This link joins a robot's shoulder to its elbow. Datum: shoulder axis; x toward the elbow, z away from the turret. Both reducers seat at z = 0.

- Shoulder reducer: pilot 270 mm, 18 long; sixteen M12 on 300 mm. Grease room at least 60 deep.
- Elbow reducer at x = 870: pilot 196, 18 long; twelve M10 on 220. Room at least 42 deep.
- Turret's stop pads, 70 × 40 mm, meet it from either side at (−184, −49), z −9 to −79, with up to 64 kN.
- Elbow buffers, 40 mm across, press its flanks at x = 648, y = ±90, z = 28, with up to 22 kN.
- Outer face: cable clips (M6) at (240, −30) and (560, −30); hose channel (M6) at (305, 19) and (495, −19); earth wire (M5) at (222, 38).
- Peak bending 9,400 N m; coolant mist; 1,000 a year.

Bending decides the middle and the reducers decide the ends. A closed box with 9 mm walls, 172 × 113 mm at its slimmest, has a section modulus near 184 cm³. The full 9,400 N m gives about 50 MPa, which ductile iron carries easily, and it is stiffer than aluminium of the same size.

The hollow needs a core, and the core needs support. Two windows, 90 × 52 mm, open the face toward the turret; the core hangs in them, and sheet covers close them later.

Both reducer seats and the window faces lie in one plane, so both ends are milled in one set-up and the axes stay parallel. Behind each seat is a closed grease room, 83 mm deep at the shoulder and 94 mm at the elbow, walled off from the hollow. M10 × 1 ports serve both.

The stop lug, 50 mm wide and 80 mm high, stands on an ear cast into the shoulder flange. Small raised pads on the outer face carry clips, channel and earth wire.

The model, in FreeCAD:

```python
"""Lower arm."""

import math
import FreeCAD as App
import Part
from FreeCAD import Vector

X, Z = Vector(1, 0, 0), Vector(0, 0, 1)


def plane(origin, normal, x_dir=X):
    return App.Placement(Vector(*origin), App.Rotation(x_dir, normal.cross(x_dir), normal, "ZXY"))


def polar(radius, angle, centre=(0, 0)):
    return (centre[0] + radius * math.cos(math.radians(angle)), centre[1] + radius * math.sin(math.radians(angle)))


def ring(pcd, count, start=0, centre=(0, 0)):
    return [polar(pcd / 2, start + 360 * k / count, centre) for k in range(count)]


def corners(*points):
    return [(sx * x, sy * y) for x, y in points for sx in (1, -1) for sy in (1, -1)]


def on_rim(x, radius, angle, along=0):
    """The plane that touches a drum about the vertical axis at x."""
    px, py = polar(radius, angle, (x, 0))
    return plane((px, py, along), Vector(*polar(1, angle), 0), Z)


def grease_port(at, duct, points=((0, 0),)):
    """M10 x 1, for a taper plug DIN 906 or a nipple DIN 71412."""
    return (at, points, 10, 13, "tap", 1, duct, 118)


def zero_hole(at):
    """Each joint has one on either link: the axis is at zero when gauge pins in the two stand in one plane."""
    return (at, [(0, 0)], 4, 8, "ream", 0, 0, 118)


LOWER_ARM = 870
PITCH = {3: 0.5, 4: 0.7, 5: 0.8, 6: 1, 8: 1.25, 10: 1.5, 12: 1.75, 16: 2, 20: 2.5}
LEAD_IN = 0.5
STOCK, DRAFT = 3, 2  # on castings
L_PILOT, L_CASE_POINTS = 270, ring(300, 16, 11.25)
U_PILOT, U_CASE_POINTS = 196, ring(220, 12, 15)
CASE_PILOT_L = 18
STOP_R, STOP_ANGLE = 190, 165  # the lug: from the shoulder axis, and from the lower arm's line
STOP_LUG = (42, 50, 80)
CLIP_T = 2
CLIP_FOOT = 11
HOSE_CLIP = 34


def clip_reach(d):
    """From a clip's screw to the middle of its loop."""
    return d / 2 + CLIP_T + CLIP_FOOT


ARM_MID, ARM_WALL, ARM_BORE_L = 22, 9, CASE_PILOT_L + 2
ARM = [(-152, 152, 5, 96), (20, 150, 5, 100), (150, 120, 5, 112), (300, 94, 5, 118), (450, 86, 5, 118),
       (600, 87, 5, 116), (740, 100, 5, 112), (850, 118, 5, 108), (989, 119, 5, 107)]  # x, half width, inner, outer
ARM_HUBS = [(0, 166, [(132, 22), (126, 62), (98, 78), (0, 83)]),
            (LOWER_ARM, 124, [(95, 22), (92, 72), (70, 90), (0, 94)])]  # x, radius, grease room
ARM_FLANGE_T, ARM_ROOM, ARM_PAD_Z = 36, (126, 785), 122
STOP_EAR = [(130, 84), (STOP_R + 27, 34)]  # the ear: from the shoulder axis, half width
ARM_CROWN, ARM_BOSS = [(92, 92), (76, 112)], (725, 22, ARM_PAD_Z)  # on the outer face: round the elbow axis, and below it
WINDOW_X, WINDOW, WINDOW_COVER, WINDOW_SCREWS = (290, 480), (90, 52), (124, 86), corners((32, 32))
CHANNEL_X, CHANNEL_BASE, CHANNEL_HOLES = 400, 56, [(9, -95), (47, 95)]
ARM_SEAT = plane((0, 0, 0), Vector(0, 0, -1))
ARM_OUTER = plane((0, 0, ARM_PAD_Z), Z)

# Holes that go in from a plane: plane, points, diameter, depth
L_CASE_THREADS = (ARM_SEAT, L_CASE_POINTS, 12, 23)
U_CASE_THREADS = (plane((LOWER_ARM, 0, 0), Vector(0, 0, -1)), U_CASE_POINTS, 10, 19)
WINDOW_THREADS = (ARM_SEAT, [(x + u, v) for x in WINDOW_X for u, v in WINDOW_SCREWS], 5, 18)
BOSS_THREADS = (plane(ARM_BOSS, Z), [(0, -16), (0, 16)], 6, 12)
ARM_CLIP_THREADS = (ARM_OUTER, [(x, -clip_reach(HOSE_CLIP)) for x in (240, 560)], 6, 20)
ARM_EARTH_THREAD = (ARM_OUTER, [(222, 38)], 5, 20)
CHANNEL_THREADS = (ARM_OUTER, [(CHANNEL_X - v, u - CHANNEL_BASE / 2) for u, v in CHANNEL_HOLES], 6, 18)
ARM_PORTS = [grease_port(plane((x, 0, z), Z), 27, [(0, -45), (0, 45)]) for x, z in ((0, 98), (LOWER_ARM, ARM_CROWN[1][1]))]
HUB_PORTS = [grease_port(on_rim(LOWER_ARM, r, angle, z), 34) for r, angle, z in ((124, 84, 28), (118, -13, 58))]
ARM_ZEROS = [zero_hole(on_rim(0, ARM_HUBS[0][1], -90, 10)), zero_hole(on_rim(LOWER_ARM, ARM_HUBS[1][1], 90, 10))]


def revolved(points, x=0):
    """Revolves an outline of (radius, z) about the vertical axis at x."""
    outline = Part.makePolygon([Vector(r, 0, z) for r, z in points + points[:1]])
    return Part.Face(outline).revolve(Vector(0, 0, 0), Z, 360).translated(Vector(x, 0, 0))


def filled(points):
    """Closes an outline of (radius, z) along the axis."""
    return [(0, points[0][1]), *points] + [(0, points[-1][1])] * (points[-1][0] > 0)


def around(centres, radius, z):
    """The outline round equal circles, whose centres go anticlockwise."""
    arcs, edges = [], []
    for a, b, c in zip(centres[-1:] + centres[:-1], centres, centres[1:] + centres[:1]):
        start = math.atan2(b[1] - a[1], b[0] - a[0]) - math.pi / 2
        end = math.atan2(c[1] - b[1], c[0] - b[0]) - math.pi / 2
        circle = Part.Circle(Vector(b[0], b[1], z), Z, radius)
        arcs.append(Part.ArcOfCircle(circle, start, start + (end - start) % (2 * math.pi)))
    for arc, following in zip(arcs, arcs[1:] + arcs[:1]):
        edges += [arc.toShape(), Part.LineSegment(arc.EndPoint, following.StartPoint).toShape()]
    return Part.Wire(edges)


def tapered(centres, radius, z, height, taper):
    """A boss on such an outline, from z up or down by height."""
    end = radius - abs(height) * math.tan(math.radians(taper))
    return Part.makeLoft([around(centres, radius, z), around(centres, end, z + height)], True, True)


def seat(x, d, pilot):
    """A round machined face, and the bore that locates the reducer, behind a lead-in."""
    r = pilot / 2
    return [Part.makeCylinder(d / 2, STOCK, Vector(x, 0, -STOCK)),
            revolved(filled([(r + LEAD_IN, -LEAD_IN), (r + LEAD_IN, 0), (r, LEAD_IN), (r, ARM_BORE_L)]), x)]


def point_length(d, angle=140):
    return d / 2 * math.tan(math.radians(90 - angle / 2))


def drilled(d, depth, kind, fine, duct, point):
    """Diameter and depth of the drill that goes ahead of a tap or reamer."""
    if kind == "tap":
        pitch = fine or PITCH[d]
        return round(d - pitch + 0.01, 1), max(depth + 2 * pitch, duct)
    return round(d - (0.2 if d < 13 else 0.5), 1), depth + 2 * (point == 180)


def holes(at, points, d, depth, kind="tap", fine=0, duct=0, point=180):
    """kind: tap or ream. fine: a thread's pitch, if it isn't the coarse one; duct: how far the tap drill goes on;
    point: the angle of the drill's point, where it is drawn."""
    core, beyond = drilled(d, depth, kind, fine, duct, point)
    steps = [(d / 2, 0), (d / 2, -depth)] + [(core / 2, -depth)] * (beyond > depth)
    steps += [(core / 2, -beyond), (0, -beyond - point_length(core, point))]
    hole = revolved(filled(steps))
    return [hole.transformed((at * App.Placement(Vector(x, y, 0), App.Rotation())).toMatrix()) for x, y in points]


def spline(points, start, end):
    """The cubic spline through points at the parameters 0, 1, 2 and so on, with these derivatives at its ends."""
    last = len(points) - 1
    ways = [start] + [Vector(0, 0, 0)] * (last - 1) + [end]
    for _ in range(40):  # the derivatives between settle where the curvature is continuous
        for k in range(1, last):
            ways[k] = ((points[k + 1] - points[k - 1]) * 3 - ways[k - 1] - ways[k + 1]) * 0.25
    inner = [points[k] * 2 - points[k + 1] + (ways[k] * 2 + ways[k + 1]) * (1 / 3) for k in range(1, last)]
    poles = [points[0], points[0] + start * (1 / 3), *inner, points[-1] - end * (1 / 3), points[-1]]
    curve = Part.BSplineCurve()
    curve.buildFromPolesMultsKnots(poles, [4] + [1] * (last - 1) + [4], [float(k) for k in range(last + 1)], False, 3)
    return curve.toShape()


def section(x, y0, y1, z0, z1, n, mid, slope):
    """The outline across X at x: y0 to y1 wide at height mid, z0 to z1 high. n: 2 an ellipse, 6 nearly square. Both halves lean in from mid by slope."""
    y, half, edges = (y0 + y1) / 2, (y1 - y0) / 2, []
    for high in (z1 - mid, z0 - mid):
        lean = min(slope * abs(high), 0.6 * half)
        turns = [k * math.pi / 400 for k in range(401)]
        rise = [abs(math.sin(t)) ** (2 / n) if 0 < k < 400 else 0 for k, t in enumerate(turns)]
        fine = [Vector(x, y + (half - lean * r) * math.copysign(abs(math.cos(t)) ** (2 / n), math.cos(t)), mid + high * r) for t, r in zip(turns, rise)]
        run = [0]
        for a, b in zip(fine, fine[1:]):
            run.append(run[-1] + (b - a).Length)
        points = [fine[0]]
        for k in range(1, 12):
            s = run[-1] * k / 12
            i = sum(r <= s for r in run) - 1
            points.append(fine[i] + (fine[i + 1] - fine[i]) * ((s - run[i]) / (run[i + 1] - run[i])))
        points.append(fine[-1])
        ways = [Vector(0, -lean, way * high).normalize() * (run[-1] / 12) for way in (1, -1)]
        edges.append(spline(points, *ways))
    return Part.Wire(edges)


def barrel(row, depth):
    """Rows that close an end as a barrel about z."""
    x, y0, y1, z0, z1, n, mid = row
    y, out = (y0 + y1) / 2, []
    for f in (0.12, 0.2, 0.3, 0.4, 0.5, 0.6, 0.7, 0.8, 0.87, 0.93, 0.97, 0.99, 1):
        high = 1 - (1 - f) ** 4 * 1.3
        out.append((x + depth * (1 - math.sqrt(1 - f * f)), y + (y0 - y) * f, y + (y1 - y) * f, mid + (z0 - mid) * high, mid + (z1 - mid) * high, n, mid))
    return out


def even(rows):
    """Rows at even steps, on curves that pass through the given ones and never overshoot them."""
    steps = [math.hypot(b[0] - a[0], max(abs(v - u) for u, v in zip(a[1:5], b[1:5]))) for a, b in zip(rows, rows[1:])]
    rates = [[(v - u) / h for u, v in zip(a, b)] for a, b, h in zip(rows, rows[1:], steps)]
    slopes = [rates[0], *([2 * p * q / (p + q) if p * q > 0 else 0 for p, q in zip(a, b)] for a, b in zip(rates, rates[1:])), rates[-1]]
    out, count = [], min(max(round(sum(steps) / 30), 12), 44)
    for i in range(count):
        s, k = i * sum(steps) / (count - 1), 0
        while k < len(steps) - 1 and s > steps[k]:
            s, k = s - steps[k], k + 1
        t, h = s / steps[k], steps[k]
        out.append([(1 + 2 * t) * (1 - t) ** 2 * a + t * (1 - t) ** 2 * h * p + t * t * (3 - 2 * t) * b + t * t * (t - 1) * h * q
                    for a, b, p, q in zip(rows[k], rows[k + 1], slopes[k], slopes[k + 1])])
    return out


def flowing(rows, wall=0, barrels=None):
    """A smooth solid along X through rows (x, y0, y1, z0, z1, n, mid), or with a wall the room inside it. barrels: the radii that close its two ends."""
    rows = [(x, y0 + wall, y1 - wall, z0 + wall, z1 - wall, n, mid) for x, y0, y1, z0, z1, n, mid in rows]
    if barrels:
        rows = barrel(rows[0], barrels[0]) + rows[1:-1] + barrel(rows[-1], -barrels[1])[::-1]
    rows = even(rows)
    near = [(rows[max(k - 1, 0)], rows[min(k + 1, len(rows) - 1)]) for k in range(len(rows))]
    steep = [min(math.hypot(1, max(abs(b[1] - a[1]), abs(b[2] - a[2])) / (b[0] - a[0])), 4) for a, b in near]
    wires = [section(*row, math.tan(math.radians(DRAFT)) * s) for row, s in zip(rows, steep)]
    return Part.makeLoft(wires, True, False, False, 8)


ARM_ROWS = [(x, -half, half, inner, outer, 4, ARM_MID) for x, half, inner, outer in ARM]


def lower_arm_skin():
    parts = []
    for x, r, _ in ARM_HUBS:
        flange = revolved(filled([(r - 1, -STOCK), (r, ARM_MID), (r - 1, ARM_FLANGE_T + 8)]), x)
        rim = [e for e in flange.Edges if isinstance(e.Curve, Part.Circle) and e.CenterOfMass.z > ARM_FLANGE_T + 7]
        parts.append(flange.makeFillet(12, rim))

    # the ear, with corners of radius 12, drafted both ways from the parting
    (near, wide), (far, narrow) = STOP_EAR
    fall = (wide - narrow) / (far - near)
    a, b = [wide - fall * (x - near) - 12 * math.hypot(1, fall) for x in (near + 12, far - 12)]
    ear = [(near + 12, -a), (far - 12, -b), (far - 12, b), (near + 12, a)]
    for height in (ARM_FLANGE_T + 6 - ARM_MID, -ARM_MID - STOCK):
        parts.append(tapered(ear, 12, ARM_MID, height, DRAFT).rotated(Vector(0, 0, 0), Z, -STOP_ANGLE))

    # the lug
    u, v = STOP_LUG[0] / 2 - 3, STOP_LUG[1] / 2 - 3
    lug = [(STOP_R - u, -v), (STOP_R + u, -v), (STOP_R + u, v), (STOP_R - u, v)]
    parts.append(tapered(lug, 3, -STOP_LUG[2], STOP_LUG[2], -1.2).rotated(Vector(0, 0, 0), Z, -STOP_ANGLE))

    (r0, z0), (r1, z1) = ARM_CROWN
    crown = Part.makeCone(r0, r1, z1 - z0, Vector(LOWER_ARM, 0, z0))
    parts.append(crown.makeFillet(4, [e for e in crown.Edges if isinstance(e.Curve, Part.Circle)]))

    x, y, z = ARM_BOSS
    parts.append(tapered([(x, y - 17), (x, y + 17)], 18, z - 14, 14, 20))

    length, width = WINDOW_COVER[0] + 12, WINDOW_COVER[1] + 12
    for x in WINDOW_X:
        u = (length - width) / 2
        parts.append(tapered([(x - u, 0), (x + u, 0)], width / 2, 12, -12 - STOCK, 15))

    for pads in (ARM_CLIP_THREADS, CHANNEL_THREADS, ARM_EARTH_THREAD):
        for x, y in pads[1]:
            parts.append(Part.makeCone(18, 13, 14, Vector(x, y, ARM_PAD_Z - 14)))

    skin = flowing(ARM_ROWS, barrels=(ARM[0][1], ARM[-1][1]))
    for part in parts:
        skin = skin.fuse(part)
    return skin.removeSplitter()


def grease_rooms():
    return [revolved(filled([(room[0][0], -2 * STOCK), *room]), x) for x, _, room in ARM_HUBS]


def lower_arm_room():
    start, end = ARM_ROOM
    room = flowing(ARM_ROWS[1:-1], ARM_WALL).common(Part.makeBox(end - start, 400, 200, Vector(start, -200, -50)))
    for x, r, grease_room in ARM_HUBS:
        across = 2 * (grease_room[0][0] + 12)
        points = [Vector(px, py, 0) for px, py in ring(across / math.cos(math.pi / 14), 14, 90, (x, 0))]
        room = room.cut(Part.Face(Part.makePolygon(points + points[:1])).extrude(Vector(0, 0, ARM_PAD_Z)))
    for x, r, _ in ARM_HUBS:
        room = room.cut(Part.makeCylinder(r - 4, ARM_FLANGE_T - 2, Vector(x, 0, 0)))  # the ring that holds the reducer's threads
    for x in WINDOW_X:
        u = (WINDOW[0] - WINDOW[1]) / 2
        window = Part.Face(around([(x - u, 0), (x + u, 0)], WINDOW[1] / 2, -STOCK))
        room = room.fuse(window.extrude(Vector(0, 0, ARM_FLANGE_T)))
    return room.removeSplitter()


arm = lower_arm_skin().cut(lower_arm_room()).cut(grease_rooms())

faces = seat(0, 332, L_PILOT) + seat(LOWER_ARM, 254, U_PILOT)
faces += [Part.makeBox(140, 100, STOCK, Vector(x - 70, -50, -STOCK)) for x in WINDOW_X]
for face in faces:
    arm = arm.cut(face)

for cut in (L_CASE_THREADS, WINDOW_THREADS, U_CASE_THREADS, *ARM_PORTS, *HUB_PORTS, *ARM_ZEROS,
            ARM_CLIP_THREADS, CHANNEL_THREADS, BOSS_THREADS, ARM_EARTH_THREAD):
    arm = arm.cut(holes(*cut))

result = arm.removeSplitter()
Part.show(result)
```
